Please design the wheel body that carries a driven tyre on our rail-hung robot. Measure from its inner end face. The tyre, 58.1 bore and 19 wide, is bonded on flush with that face. A 6002 bearing (15 × 32 × 9) sits inside, its near side 3 mm in, and runs on a fixed axle. At 28 mm the wheel meets a sprocket 7 mm thick, with a gear hub behind it. The hub's 27.96 mm spigot comes through the sprocket and 4 mm into the wheel. Sprocket and hub have four holes on a 44 mm circle, 4.5 clear and M4 threaded. From 24.5 mm onward a chain passes, its top edge 28.5 mm below the axle. The wheel bears up to 600 N and passes about 10 N m to the tyre, in damp and coal dust. Nothing may stand proud of the inner face. Yearly need: 160.

The wheel is round throughout, so I turn it from aluminium 6061 bar, which is light and doesn't rust. The first 21 mm are 58 mm in diameter and carry the tyre. Beyond that it steps down to 54 mm, because a 29 mm radius would touch the chain, while 27 mm clears it by 1.5 mm.

From the inner face a 31.98 mm seat runs 12 mm deep, so the bearing rests on a shoulder with its near side 3 mm in. The rest of the bore is 28 mm and centres on the gear's spigot.

Four M4 screws clamp wheel and sprocket to the gear. At about 2.5 kN each, friction carries 4 × 2,500 × 0.15 × 0.022 = 33 N m, over three times the need. Their 8 mm counterbores are 5 mm deep, which sinks the heads 1 mm, and leave 2 mm of wall to the bearing seat.

The part in FreeCAD (millimetres):

```python
"""Drive wheel."""

import math
import FreeCAD as App
import Part
from FreeCAD import Vector

Z = Vector(0, 0, 1)
EDGE = 0.5  # lead-in on every turned corner
CLEAR = {3: 3.4, 4: 4.5, 5: 5.5, 6: 6.6, 8: 9, 10: 11}  # clearance holes, ISO 273 medium
WHEEL_W = 28
WHEEL_D = 58
TYRE_W = 19
HUB_D = 54
SPIGOT_D = 28
HUB_SCREW_R = 22
HUB_COUNTERBORE = 8
HUB_SCREW_SUNK = 5
SEAT = {"608": 21.94, "6002": 31.98, "6004": 41.98, "6805": 36.98}  # seats of the outer rings: N7 in metal, tighter in acetal
SEAT_L = 12


def polar(r, angle):
    return r * math.cos(angle), r * math.sin(angle)


def circle_of(r, count, start=45):
    return [polar(r, math.radians(start + n * 360 / count)) for n in range(count)]


# Half section (radius, z), with its ends and proud corners broken
outside = [
    (WHEEL_D / 2 - EDGE, 0),
    (WHEEL_D / 2, EDGE),
    (WHEEL_D / 2, TYRE_W + 2 - EDGE),
    (WHEEL_D / 2 - EDGE, TYRE_W + 2),
    (HUB_D / 2, TYRE_W + 2),
    (HUB_D / 2, WHEEL_W - EDGE),
    (HUB_D / 2 - EDGE, WHEEL_W),
]
inside = [
    (SEAT["6002"] / 2 + EDGE, 0),
    (SEAT["6002"] / 2, EDGE),
    (SEAT["6002"] / 2, SEAT_L),
    (SPIGOT_D / 2 + EDGE, SEAT_L),
    (SPIGOT_D / 2, SEAT_L + EDGE),
    (SPIGOT_D / 2, WHEEL_W - EDGE),
    (SPIGOT_D / 2 + EDGE, WHEEL_W),
]
points = [Vector(r, 0, z) for r, z in outside + inside[::-1]]
section = Part.Face(Part.makePolygon(points + points[:1]))
wheel = section.revolve(Vector(0, 0, 0), Z, 360)

# Counterbored screw holes, sunk from the bottom face
for x, y in circle_of(HUB_SCREW_R, 4):
    wheel = wheel.cut(Part.makeCylinder(HUB_COUNTERBORE / 2, HUB_SCREW_SUNK, Vector(x, y, 0), Z))
    wheel = wheel.cut(Part.makeCylinder(CLEAR[4] / 2, WHEEL_W, Vector(x, y, 0), Z))

result = wheel
Part.show(result)
```
